A bench chiller's cabinet has no frame: its left side must join base, deck and end panels. Coordinates in mm: x to the right from the cabinet's middle, y forward, z up from the bench.

- Flank at x = -106, ends at y = ±244, from the base (underside z = 20) to the deck (underside z = 558).
- Base: M4 screws from below at x = -94, y = -205, -175, 155 and 212.
- End panels, 155 wide and centred, lie on the ends. M4 screws at x = -68: rear z = 28, 403, 528; front z = 28, 228, 275, 528.
- Deck rim: M3 screws at y = ±180, z = 549.5.
- Service opening from the bottom to z = 296, y = -160 to 140. Its cover has M4 pins that point up, at x = -96, y = -110 and 90.
- M4 earth stud, pointing up, at x = -96, y = -10, z = 296, with a seat of bare metal for its lug; M4 shelf stud in the front end at x = -68, z = 252.
- Wet laboratory, visible surface. 1,000 a year.

With no frame, the sheet has to get its stiffness from folds. I use 1.2 mm DC01 steel, laser cut, folded and powder coated, which needs no tooling of its own at 1,000 a year. The earth stud's seat is masked from the powder, which would insulate the lug.

Front and rear edges wrap round 12 mm corners into returns that reach x = -61. That puts the end panels' screws at x = -68 on flat metal. A 17 mm lip along the top stiffens the long edge. Another over the opening carries the cover's pin holes, 4.5 mm for 4 mm pins. The opening's upright edges get 9 mm lips, since they only need stiffness.

M4 has a 0.7 mm pitch, so 1.2 mm of sheet would hold under two turns. The panel and rim screw holes are therefore sized for clinch nuts, 5.4 mm for M4 and 4.2 mm for M3. The bottom lips have plain 5 mm holes, which give the base screws 0.5 mm each way for folding errors. Lips stop short of the corners, with reliefs at their ends.

The part in CadQuery (millimetres):

```python
"""Left side."""

import cadquery as cq

X, Y, Z = cq.Vector(1, 0, 0), cq.Vector(0, 1, 0), cq.Vector(0, 0, 1)
BOTH = (-1, 1)
WIDTH, DEPTH, HEIGHT, CORNER_R = 212, 488, 559, 12
FOOT_H = 20
PANEL_SCREW_X = 68
PANEL_SCREW_Z = (28, 403, 528)
HATCH_W, HATCH_Y, HATCH_TOP = 300, -10, 296  # opening for the side grille
INTAKE_SCREW_Z = (28, 228)
FRONT_SCREW_Z = (275, 528)
SHEET = 1.2
STAINLESS = 1
LIP = 17
EDGE_LIP = 9
RELIEF = 1.5
RETURN_X, LIP_END_Y, HATCH_LIP_Z = 61, 218, (50, 275)  # where the flanges end
LIP_SCREW_X, SIDE_SCREW_Y, HATCH_PIN_Y = 94, (-205, -175, 155, 212), 100  # fixings from below
LIP_STUD_X, CLINCH = 96, {3: (4.2, 6.3, 1.5), 4: (5.4, 7.9, 2)}  # clinch nuts' hole, body and height
CLEAR = {3: 4, 4: 5}
HOLE_PLAY = 0.5
SHELF_Z = 240
SHELF_STUD_H = 12
SIDE_X, END_Y = WIDTH / 2, DEPTH / 2
SKIRT_Z = FOOT_H - SHEET
TOP_Z = HEIGHT - STAINLESS
RIM_SCREW_Y = 180
RIM_SCREW_Z = 549.5
SIDE_SCREWS = [(LIP_SCREW_X, y, FOOT_H) for y in SIDE_SCREW_Y]
SHELF_STUD = (PANEL_SCREW_X, END_Y, SHELF_Z + SHELF_STUD_H)
PANEL_SCREWS = [(PANEL_SCREW_X, j * END_Y, z)
                for j, heights in ((-1, PANEL_SCREW_Z), (1, FRONT_SCREW_Z), (1, INTAKE_SCREW_Z)) for z in heights]
EARTH = (LIP_STUD_X, HATCH_Y, HATCH_TOP)


def flange(body, at, out, up, length, height, t=SHEET, r=SHEET, relief=RELIEF):
    """Right-angle flange with bend reliefs; `at` is the middle of its outside corner."""
    plane, reach = cq.Plane(at, xDir=out, normal=out.cross(up)), r + 1.5 * t
    gap = (
        cq.Workplane(plane)
        .moveTo(-reach / 2, t / 2)
        .rect(reach, t)
        .extrude(length / 2 + relief, both=True)
    )
    bend = (
        cq.Workplane(plane)
        .moveTo(-reach, 0)
        .lineTo(-r - t, 0)
        .tangentArcPoint((0, r + t), relative=False)
        .lineTo(0, height)
        .lineTo(-t, height)
        .lineTo(-t, r + t)
        .tangentArcPoint((-r - t, t), relative=False)
        .lineTo(-reach, t)
        .close()
        .extrude(length / 2, both=True)
    )
    return body.cut(gap).union(bend)


def pierce(body, points, way, d, t=SHEET):
    """Holes that enter a sheet at the points."""
    for p in points:
        body = body.cut(cq.Workplane(cq.Plane(p, normal=way)).circle(d / 2).extrude(t + 1))
    return body


def side_panel():
    low, high = HATCH_LIP_Z
    side = (
        cq.Workplane("XY", origin=(0, 0, SKIRT_Z))
        .rect(WIDTH, DEPTH)
        .extrude(TOP_Z - 2.5 * SHEET - SKIRT_Z)
        .edges("|Z")
        .fillet(CORNER_R)
        .faces("|Z")
        .shell(-SHEET)
    )
    side = side.intersect(
        cq.Workplane("XY", origin=(RETURN_X, 0, 0)).box(WIDTH, 2 * DEPTH, HEIGHT, centered=(False, True, False))
    )
    side = side.cut(
        cq.Workplane("XY", origin=(SIDE_X, HATCH_Y, 0)).box(LIP, HATCH_W, HATCH_TOP, centered=(True, True, False))
    )
    side = flange(side, (SIDE_X, 0, TOP_Z), Z, -X, 2 * LIP_END_Y, LIP)
    side = flange(side, (SIDE_X, HATCH_Y, HATCH_TOP), -Z, -X, HATCH_W - 2 * RELIEF, LIP)
    for j in BOTH:
        edge = HATCH_Y + j * HATCH_W / 2
        side = flange(side, (SIDE_X, edge, (low + high) / 2), Y * -j, -X, high - low, EDGE_LIP)
        side = flange(side, (SIDE_X, (edge + j * LIP_END_Y) / 2, SKIRT_Z), -Z, -X, LIP_END_Y - abs(edge), LIP)
        side = pierce(side, [(LIP_STUD_X, HATCH_Y + j * HATCH_PIN_Y, HATCH_TOP)], Z, 4 + HOLE_PLAY)
        side = pierce(side, [p for p in PANEL_SCREWS if p[1] * j > 0], Y * -j, CLINCH[4][0])
        side = pierce(side, [(SIDE_X, j * RIM_SCREW_Y, RIM_SCREW_Z)], -X, CLINCH[3][0])
    side = pierce(side, SIDE_SCREWS, -Z, CLEAR[4])
    side = pierce(side, [SHELF_STUD], -Y, 4)
    return pierce(side, [EARTH], Z, 4)


result = side_panel().mirror("YZ")
```
